A machine's switchgear is wired on the bench on this plate, which is then lowered into the electrical bay from above. Loaded, it weighs about 80 kg. Positions in mm: x from the bay's middle, z from a line 415 over its floor.
- Brackets behind, M6 threads: x ±395 at z 80/470/1170.
- Device rails, M5: x −232/293 at z 1315; x −342/296 at z 520/715/897/1093; x −342/3 at z 140/327.
- Two drives, M5: x 135/195/241/301 at z 65/375.
- Wiring ducts, M4: x −367/298 at z 425/619/817/975/1213; x −367/5 at z 225; x −367/68 at z 37; x 69 at z 100/362; x −430/361 at z 135/707.5/1280.
- Devices up to 60 wide, M4: x 422 at z 905/975/1040/1110/1216.5/1353.5.
- Fan behind, M4 threads on a 105 square: middle −345/1315, air passage 114.
- Frame rails at x ±470, ceiling at z 1495.
- It bonds the devices to earth.
- Ten a year.

Everything is screwed on from the front, because the back can't be reached once the plate hangs in the bay. So the plate itself holds the threads: 28 M4 and 22 M5. In 3 mm sheet they have 3 / 0.7 = 4.3 and 3 / 0.8 = 3.8 turns.

It is galvanised steel, whose bare zinc conducts to earth without any paint to scrape off. The outline and the large holes are laser cut, and the threads are drilled and tapped from a template.

At 910 wide it backs the outermost devices, which reach x 452, and passes the frame's rails with 15 to spare on each side. It is 1,455 high, which leaves 80 above the fan for wires and slings.

Two Ø25 holes near the top corners take the slings. Each carries 400 N, and 12.5 of metal stands above it: 400 / (2 × 12.5 × 3) = 5.3 N/mm².

The six bracket holes are 6.6, for M6 screws.

The part in CadQuery (millimetres):

```python
"""Mounting plate. Its lower edge lies on the brief's line, z = 0; the heights below are counted from 585 under that."""

import math
import cadquery as cq

PLATE_T = 3
PLATE_W = 910
PLATE_Z = (585, 2040)
BRACKET_Z = (665, 1055, 1755)
PLATE_SCREW_X = 395
DUCT_LEFT, DUCT_RIGHT = -407, 338               # inner sides of the two upright ducts
UPRIGHT_X = {-1: DUCT_LEFT - 23, 1: DUCT_RIGHT + 23}
DUCTS = {"Row": (DUCT_RIGHT - DUCT_LEFT, [(DUCT_LEFT, z, 0) for z in (1798, 1560, 1402, 1204, 1010)]),  # length; x, z and turn of each start
         "Short": (452, [(DUCT_LEFT, 810, 0)]), "Bottom": (515, [(DUCT_LEFT, 622, 0)]), "Link": (342, [(69, 645, 90)]),
         "Upright": (1385, [(x, 600, 90) for x in UPRIGHT_X.values()])}
ROW_Z = (1900, 1678, 1482, 1300, 1105, 912, 725)
RAILS = {"Breaker": (605, -272, ROW_Z[:1]), "Long": (718, -382, ROW_Z[1:5]), "Short": (425, -382, ROW_Z[5:])}  # length, left end, heights
FAN_AT = (-345, 1900)
FAN_BORE = 114
FAN_HOLES = 105
DRIVE_X = (165, 271)
DRIVE_Z = 805
DRIVE_SCREWS = (60, 310)
SIDE_X = 422
SIDE_EAR = 12
MOTION_CONTACTOR, MOTION_CONTACTOR_Z, LAMP_DRIVER, LAMP_DRIVER_Z = (45, 73, 58), (1525, 1660), (60, 100, 125), 1870
SIDE_DEVICES = [*(("Motion contactor", MOTION_CONTACTOR, z) for z in MOTION_CONTACTOR_Z), ("Lamp driver", LAMP_DRIVER, LAMP_DRIVER_Z)]
CLEAR = {3: 3.4, 4: 4.5, 5: 5.5, 6: 6.6, 8: 9, 10: 11, 12: 13.5, 36: 37}


def about(size, middle=0):
    return middle - size / 2, middle + size / 2


def corners(u, v, at=(0, 0)):
    return [(a, b) for a in about(u, at[0]) for b in about(v, at[1])]


def polar(radius, angle, at=(0, 0)):
    return at[0] + radius * math.cos(math.radians(angle)), at[1] + radius * math.sin(math.radians(angle))


def strip_screws(length):
    """Along a duct or a rail."""
    return [(u, 0) for u in ((120, length / 2, length - 120) if length > 1000 else (40, length - 40))]


def side_screws(size, z=0):
    return [(0, v) for v in about(size[2] + SIDE_EAR, z)]


fixings = {4: [polar(u, turn, (x, z)) for length, starts in DUCTS.values() for x, z, turn in starts for u, _ in strip_screws(length)]
           + [(SIDE_X, v) for _, size, z in SIDE_DEVICES for _, v in side_screws(size, z)],
           5: [(left + u, z) for length, left, heights in RAILS.values() for z in heights for u, _ in strip_screws(length)]
           + [p for x in DRIVE_X for p in corners(*DRIVE_SCREWS, (x, DRIVE_Z))],
           CLEAR[6]: [(x, z) for x in about(2 * PLATE_SCREW_X) for z in BRACKET_Z],
           FAN_BORE: [FAN_AT],
           CLEAR[4]: corners(FAN_HOLES, FAN_HOLES, FAN_AT),
           25: [(x, PLATE_Z[1] - 25) for x in about(PLATE_W - 100)]}  # for slings

plate = (
    cq.Workplane("XZ", origin=(0, 0, -PLATE_Z[0]))
    .moveTo(0, sum(PLATE_Z) / 2)
    .rect(PLATE_W, PLATE_Z[1] - PLATE_Z[0])
    .extrude(-PLATE_T)
)
for d, places in fixings.items():
    plate = plate.pushPoints(places).circle(d / 2).cutBlind(-PLATE_T)

result = plate
```
